Body of a servo motor, between two end shields. z runs rearward from the front end; x sideways and y up from the axis.
- 110 long, 130 across. M8 cap screws with 13 mm heads, on a 145 circle, pass along the corners.
- Stator: 120.2 diameter, z = 14.5 to 94.5, put in from the front. It brings 28.65 N m and about 160 W of heat. A 4 mm pin at x = 15.5, z = 44.5, tip at y = 56, clocks it.
- Shields: 121 spigots, 6.5 long; four M6 screws each, evenly spaced on a 137 circle from 56°, reaching in up to 14.5; 3 mm dowels at (-16, -62) in front and (16, -62) behind, 4 deep.
- Top: connector base 53 wide, with M3 screws at x = ±23, z = 77.5 and 100.5; lead hole 9.5 at z = 99.5; M4 earth screw at x = 11, z = 99.5.
- IP65, 100 °C; 20,000 a year.

The section is the same from end to end, so I extrude it in 6063-T6 and machine only bore, ends and holes. Two crossed bands leave corner notches of 7 mm radius, centred on the M8 screws, so their heads pass with 0.5 mm to spare.

The stator goes into a 120 mm bore with the housing hot. Cold, the 0.2 mm of grip stresses the wall to 70,000 × 0.2 / 120 = 117 MPa. A 118 mm shoulder stops it at the rear.

Twenty-two grooves, 3.5 mm deep, add over a quarter to the cooling outline. They stay off the middle of each face, where the wall is down to 5 mm round the stator and 4.5 mm round the spigots. On top one pair is left out, which gives the connector base a flat 53.2 mm wide. The M3 holes stop about 1 mm short of the bore, so they stay blind.

The model, in FreeCAD:

```python
"""Housing. Here z points forward: the front end is at z = 0 and the rear end at z = -110, so the brief's z is taken negative.
Sizes that end in _AT are stations from the motor's mounting face, which lies 18.5 ahead of the front end."""

import FreeCAD as App
import Part
from FreeCAD import Vector
from math import cos, radians, sin, tan

FRAME = 130
DRAFT = 1
EDGE = 0.3
RAMP = 0.8
PITCH = {2.5: 0.45, 3: 0.5, 4: 0.7, 5: 0.8, 6: 1}
HOUSING_AT, HOUSING_L = -18.5, 110
BAND_W, BAND_EDGE, NOTCH_R = 88.5, 4, 7  # the notches pass the head of an M8 cap screw
GROOVE_PITCH, GROOVE_FIRST = 5.6, 23.3
GROOVE_W = 3.8  # 4.4 would leave ribs too thin for the extrusion die
GROOVE_DEPTH, GROOVE_R = 3.5, 0.4
STATOR_D, SHOULDER_D = 120, 118
PIN_D = 4
PIN_X = 15.5
PIN_TIP = 56
PIN_AT = -63
PIN_FIT = 0.02
SPIGOT_D = 121
SPIGOT_L = 6.5
TIE_CIRCLE = 137
TIE_ANGLE = 56
TIE_TAP = 17
DOWEL_D = 3
DOWEL_DEPTH = 5
DOWEL_X = 16
DOWEL_Y = 62
PEDESTAL_AT = -107.5
FOOT_X = 23
FOOT_Y = 11.5
FOOT_TAP = 7
LEAD_HOLE_D = 9.5
LEAD_HOLE_AT = -118
EARTH_X = 11
EARTH_AT = -118
STACK_AT = -33
STACK_L = 80
STACK_END = STACK_AT - STACK_L

UP, DOWN = Vector(0, 0, 1), Vector(0, 0, -1)


def polar(r, angle):
    return r * cos(radians(angle)), r * sin(radians(angle))


def circle_of(r, count, start=0):
    return [polar(r, start + 360 * k / count) for k in range(count)]


def corners(x, y):
    return [(x, y), (-x, y), (-x, -y), (x, -y)]


def turned_by(point, angle):
    c, s = polar(1, angle)
    return (point[0] * c - point[1] * s, point[0] * s + point[1] * c, *point[2:])


def lean(depth, angle=DRAFT):
    return depth * tan(radians(angle))


TIES = circle_of(TIE_CIRCLE / 2, 4, TIE_ANGLE)
FRONT_DOWEL, REAR_DOWEL = (-DOWEL_X, -DOWEL_Y), (DOWEL_X, -DOWEL_Y)
FEET = corners(FOOT_X, FOOT_Y)


def outline(points):
    """A closed face through rounded corners (x, y, radius)."""
    spots = [Vector(x, y, 0) for x, y, _ in points]
    arcs = []
    for i, (x, y, radius) in enumerate(points):
        corner = spots[i]
        back = (spots[i - 1] - corner).normalize()
        ahead = (spots[(i + 1) % len(spots)] - corner).normalize()
        half = back.getAngle(ahead) / 2
        middle = (back + ahead).normalize() * (radius / sin(half) - radius)
        reach = radius / tan(half)
        arcs.append((corner + back * reach, corner + middle, corner + ahead * reach))
    edges = []
    for i, arc in enumerate(arcs):
        edges.append(Part.LineSegment(arcs[i - 1][2], arc[0]).toShape())
        edges.append(Part.Arc(*arc).toShape())
    return Part.Face(Part.Wire(edges))


def section(points):
    """The half section of a round feature, through corners (radius, z)."""
    return Part.Face(Part.makePolygon([Vector(r, 0, z) for r, z in [*points, points[0]]]))


def bore_section(points):
    """The half section of all that lies between a contour and the axis."""
    return section([(0, points[0][1]), *points, (0, points[-1][1])])


def tapped(size, depth):
    """A blind tapped hole down from z = 0: the thread, then the tap drill's run-out and point."""
    core, drilled = (size - PITCH[size]) / 2, depth + 2 * PITCH[size]
    profile = section([(0, 0), (size / 2, 0), (size / 2, -depth), (core, -depth), (core, -drilled), (0, -drilled - lean(core, 20))])
    return profile.revolve(Vector(0, 0, 0), UP, 360)


def cross_corners(grooved=False):
    """The body's outline: two crossed bands, notched at the corners for the mounting bolts. The top face has one groove less a side."""
    half, band, points = FRAME / 2, BAND_W / 2, []
    for quarter in range(4):
        side = [(half, -band, BAND_EDGE)]
        rows = [GROOVE_FIRST + k * GROOVE_PITCH for k in range(quarter == 1, 3)] if grooved else []
        for y in sorted([*rows, *[-row for row in rows]]):
            a, b, floor = y - GROOVE_W / 2, y + GROOVE_W / 2, half - GROOVE_DEPTH
            side += [(half, a, GROOVE_R), (floor, a, GROOVE_R), (floor, b, GROOVE_R), (half, b, GROOVE_R)]
        points += [turned_by(p, 90 * quarter) for p in [*side, (half, band, BAND_EDGE), (band, band, NOTCH_R)]]
    return points


HOUSING_CONTOUR = [
    (SPIGOT_D / 2 + RAMP / 2, 0), (SPIGOT_D / 2, -RAMP), (SPIGOT_D / 2, -SPIGOT_L - 0.5), (STATOR_D / 2, -SPIGOT_L - 1.5),
    (STATOR_D / 2, STACK_END - HOUSING_AT), (SHOULDER_D / 2, STACK_END - HOUSING_AT), (SHOULDER_D / 2, SPIGOT_L + EDGE - HOUSING_L),
    (SPIGOT_D / 2, SPIGOT_L + EDGE - HOUSING_L), (SPIGOT_D / 2, RAMP - HOUSING_L), (SPIGOT_D / 2 + RAMP / 2, -HOUSING_L)]

housing = outline(cross_corners(grooved=True)).extrude(Vector(0, 0, -HOUSING_L))
housing = housing.cut(bore_section(HOUSING_CONTOUR).revolve(Vector(0, 0, 0), UP, 360))

# Holes in the front and rear ends
holes = []
for x, y in TIES:
    holes.append(Part.makeCylinder((6 - PITCH[6]) / 2, HOUSING_L, Vector(x, y, 0), DOWN))
    holes.append(Part.makeCylinder(6 / 2, TIE_TAP, Vector(x, y, 0), DOWN))
    holes.append(Part.makeCylinder(6 / 2, TIE_TAP, Vector(x, y, -HOUSING_L), UP))
holes.append(Part.makeCylinder((DOWEL_D - PIN_FIT) / 2, DOWEL_DEPTH, Vector(*FRONT_DOWEL, 0), DOWN))
holes.append(Part.makeCylinder((DOWEL_D - PIN_FIT) / 2, DOWEL_DEPTH, Vector(*REAR_DOWEL, -HOUSING_L), UP))

# Holes in the top face, drawn down from z = 0 with y pointing to the rear
top = App.Placement(Vector(0, FRAME / 2, -HOUSING_AT), App.Rotation(Vector(1, 0, 0), -90))
lead = Vector(0, -LEAD_HOLE_AT, 0)
top_holes = [
    Part.makeCylinder((PIN_D - PIN_FIT) / 2, FRAME / 2 - PIN_TIP, Vector(PIN_X, -PIN_AT, 0), DOWN),
    Part.makeCylinder(LEAD_HOLE_D / 2, FRAME - STATOR_D, lead, DOWN),
    Part.makeCone(LEAD_HOLE_D / 2 + EDGE, LEAD_HOLE_D / 2, EDGE, lead, DOWN),
    Part.makeCylinder(4 / 2, FRAME - STATOR_D, Vector(EARTH_X, -EARTH_AT, 0), DOWN)]
top_holes += [tapped(3, FOOT_TAP).translated(Vector(x, y - PEDESTAL_AT, 0)) for x, y in FEET]
holes += [hole.transformed(top.toMatrix()) for hole in top_holes]

for hole in holes:
    housing = housing.cut(hole)

result = housing
Part.show(result)
```
